At the bottom of a hanging steel tube, 57 mm in outside diameter, a rotating gripper must be removable without cutting the tube. The tube carries suction at −25 kPa, with some dust and damp. The gripper's spindle is the datum: its flat flange is 100 mm across with six M6 threads, 15 mm deep, on an 84 mm circle, and its 44 mm spigot stands 12 mm up with an O-ring round it. The O-ring needs a bare bore that doesn't rust. Bag and gripper pull down with about 0.66 kN. A fitter also needs an M8 × 1 port into the duct for a test gauge, above the screw heads. Please plan for 120 a year.

The piece is a flange with a neck, turned from bar. The O-ring's bore can't be painted, so the material is stainless 304, which can be welded to the steel tube with a suitable wire.

The flange matches the spindle's 100 mm and is 12 mm thick, so M6 × 25 screws reach 13 mm into the threads. The neck is 66 mm across. That leaves 4 mm beside the 10 mm screw heads, and a ledge of about 3 mm round the tube for an airtight weld. The tube enters 10 mm into a 57.4 mm recess and lands on a shoulder, so its depth needs no measuring. Below it the bore is 44 mm.

The test port is 50 mm up, where the wall is 11 mm thick and gives the thread enough length. It is tapped after welding. The neck rises 62 mm above the flange, so the piece is 74 mm high in all.

CAD program (FreeCAD, mm):

```python
"""Tube socket."""

import math
import FreeCAD as App
import Part
from FreeCAD import Vector

CLEAR = {4: 4.5, 5: 5.5, 6: 6.6, 8: 9, 10: 11, 12: 13.5, 16: 17.5}
WELD_PLAY = 0.4  # on the diameter, of the recess over the tube that is welded into it


def sin(degrees):
    return math.sin(math.radians(degrees))


def cos(degrees):
    return math.cos(math.radians(degrees))


def polar(radius, angle):
    return radius * cos(angle), radius * sin(angle)


def ring_of(pitch_circle, count, first=0):
    return [polar(pitch_circle / 2, first + 360 * k / count) for k in range(count)]


DUCT_SPIGOT = 44
TUBE_D = 57
TUBE_ENTRY = 10
SOCKET_FLANGE_D, SOCKET_FLANGE_T, SOCKET_D, SOCKET_H, SOCKET_PORT_Z = 100, 12, 66, 74, 50
SOCKET_SCREWS = ring_of(84, 6, 30)


def turn(z, *steps):
    """Revolves a stepped outline about the z axis, from z upward; a step is its diameter and where it ends."""
    corners = [Vector(0, 0, z)]
    for d, end in steps:
        corners += [Vector(d / 2, 0, z), Vector(d / 2, 0, end)]
        z = end
    half = Part.Face(Part.makePolygon(corners + [Vector(0, 0, z), corners[0]]))
    return half.revolve(Vector(0, 0, 0), Vector(0, 0, 1), 360)


def lead_in(part, size, *rims):
    """Chamfers the circles about the z axis that have these diameters and heights."""
    circles = [e for e in part.Edges if isinstance(e.Curve, Part.Circle)]
    return part.makeChamfer(size, [e for e in circles if any(abs(2 * e.Curve.Radius - d) < 1e-3 and (e.Curve.Center - Vector(0, 0, z)).Length < 1e-3 for d, z in rims)])


SOCKET_PORT = Vector(*polar(SOCKET_D / 2, -30), SOCKET_PORT_Z)

socket = turn(0, (SOCKET_FLANGE_D, SOCKET_FLANGE_T), (SOCKET_D, SOCKET_H))
socket = socket.cut(turn(0, (DUCT_SPIGOT, SOCKET_H - TUBE_ENTRY), (TUBE_D + WELD_PLAY, SOCKET_H)))
socket = lead_in(socket, 1, (DUCT_SPIGOT, 0), (SOCKET_FLANGE_D, SOCKET_FLANGE_T), (SOCKET_D, SOCKET_H))
for x, y in SOCKET_SCREWS:
    socket = socket.cut(Part.makeCylinder(CLEAR[6] / 2, SOCKET_FLANGE_T + 2, Vector(x, y, -1)))
socket = socket.cut(Part.makeCylinder(8 / 2, SOCKET_D / 4, SOCKET_PORT, Vector(*polar(-1, -30), 0)))  # for a test gauge

result = socket
Part.show(result)
```
